- Job: close a CF40 port and carry the tube of a hand-turned feedthrough. Datum: the sealing face, depths measured toward the air side.
- Port: 70 mm CF40 flange, 12.7 thick, with a copper gasket 48.15 x 37 x 2 and six M6 bolts on a 58.7 circle. The standard puts the sealing edge on 41.9 diameter, 0.65 deep.
- Tube: 304 stainless, 25.98 outside, with a 24.98 spigot 2 long. Its end lies 3 deep and its shoulder 5 deep. It leaves at the back.
- The joint with the tube must be leak-tight and leave no crevice open to the vacuum.
- Helium must be able to reach the gasket's outer edge for leak testing.
- Loads: 1 bar, and torque from the tube: 0.98 N m in use, 15 N m at assembly.
- Environment: high vacuum inside, baked at 150 °C.
- 400 a year.

The port fixes the outside, the bolt circle and the sealing edge. What is left to design is the centre.

I turn it from 304, which welds to the 304 tube and is hard enough to bite into copper. The knife edge sits 0.65 below the face, so a flange laid on a bench does not rest on it. Its 20 degree flank is milled in one spiral and ends in a narrow flat at the 48.3 recess wall.

The tube's seat is stepped: 25 bore for 2 mm, then 26 to the back. The step stops the tube at the right depth. A 34 mm counterbore, 3 deep, brings the flange's inner face level with the tube's end, so the two edges can be fused from the vacuum side. The crevice between them is then shut off from the vacuum.

Six 6.7 holes take the M6 bolts. Two grooves, 2 wide and 1 deep, lead from the gasket recess to the rim for helium.

The part in FreeCAD (millimetres):

```python
"""Flange."""

import FreeCAD as App
import Part
from FreeCAD import Vector
from math import hypot, radians, tan

EDGE, CHAMFER = 0.3, 0.5
FLANGE_D, FLANGE_T = 70, 12.7
BOLTS, BOLT_D, BOLT_CIRCLE, BOLT_START = 6, 6.7, 58.7, 30
RECESS_D, RECESS_DEPTH = 48.3, 1.2
KNIFE_D, KNIFE_DEPTH, KNIFE_ANGLE = 41.9, 0.65, 20
KNIFE_ROOT_D = 46.7  # the flank is milled in one spiral, not turned, and ends in a narrow flat at the wall
STEP_D, STEP_DEPTH = 34, 3
LEAK_W, LEAK_DEPTH = 2, 1
NECK_D = 26
SPIGOT_D, SPIGOT_L = 25, 2  # weld seam in the flange
KNIFE_ROOT = KNIFE_DEPTH + (KNIFE_ROOT_D - KNIFE_D) / 2 * tan(radians(KNIFE_ANGLE))
KNIFE_FOOT_D = KNIFE_D - 2 * (RECESS_DEPTH - KNIFE_DEPTH) * tan(radians(KNIFE_ANGLE))


def outline(*corners):
    """Points (diameter, z) of a turned outline; a corner's third number is its chamfer."""
    points = []
    for i, (d, z, *size) in enumerate(corners):
        if not size:
            points.append((d, z))
            continue
        for d2, z2, *_ in (corners[i - 1], corners[(i + 1) % len(corners)]):
            share = size[0] / hypot((d2 - d) / 2, z2 - z)
            points.append((d + (d2 - d) * share, z + (z2 - z) * share))
    return points


def half_section(*corners):
    """The face of a turned outline, on the XZ plane."""
    points = [Vector(d / 2, 0, z) for d, z in outline(*corners)]
    return Part.Face(Part.makePolygon(points + points[:1]))


socket = STEP_DEPTH + SPIGOT_L
flange = half_section(
    (SPIGOT_D, STEP_DEPTH, EDGE), (STEP_D, STEP_DEPTH), (STEP_D, RECESS_DEPTH),
    (KNIFE_FOOT_D, RECESS_DEPTH), (KNIFE_D, KNIFE_DEPTH), (KNIFE_ROOT_D, KNIFE_ROOT), (RECESS_D, KNIFE_ROOT),
    (RECESS_D, 0), (FLANGE_D, 0, CHAMFER), (FLANGE_D, FLANGE_T, CHAMFER),
    (NECK_D, FLANGE_T, EDGE), (NECK_D, socket), (SPIGOT_D, socket),
).revolve(Vector(0, 0, 0), Vector(0, 0, 1), 360)

hole = Part.makeCylinder(BOLT_D / 2, FLANGE_T + 2, Vector(BOLT_CIRCLE / 2, 0, -1))
flange = flange.cut([
    hole.rotated(Vector(0, 0, 0), Vector(0, 0, 1), BOLT_START + i * 360 / BOLTS)
    for i in range(BOLTS)
])
flange = flange.makeChamfer(EDGE, [
    e for e in flange.Edges
    if isinstance(e.Curve, Part.Circle) and abs(e.Curve.Radius - BOLT_D / 2) < 1e-6
])

# leak test grooves
grooves = Part.makeBox(2 * FLANGE_D, LEAK_W, LEAK_DEPTH, Vector(-FLANGE_D, -LEAK_W / 2, 0))
grooves = grooves.cut(Part.makeCylinder((RECESS_D + KNIFE_D) / 4, LEAK_DEPTH))
flange = flange.cut(grooves)

result = flange
Part.show(result)
```
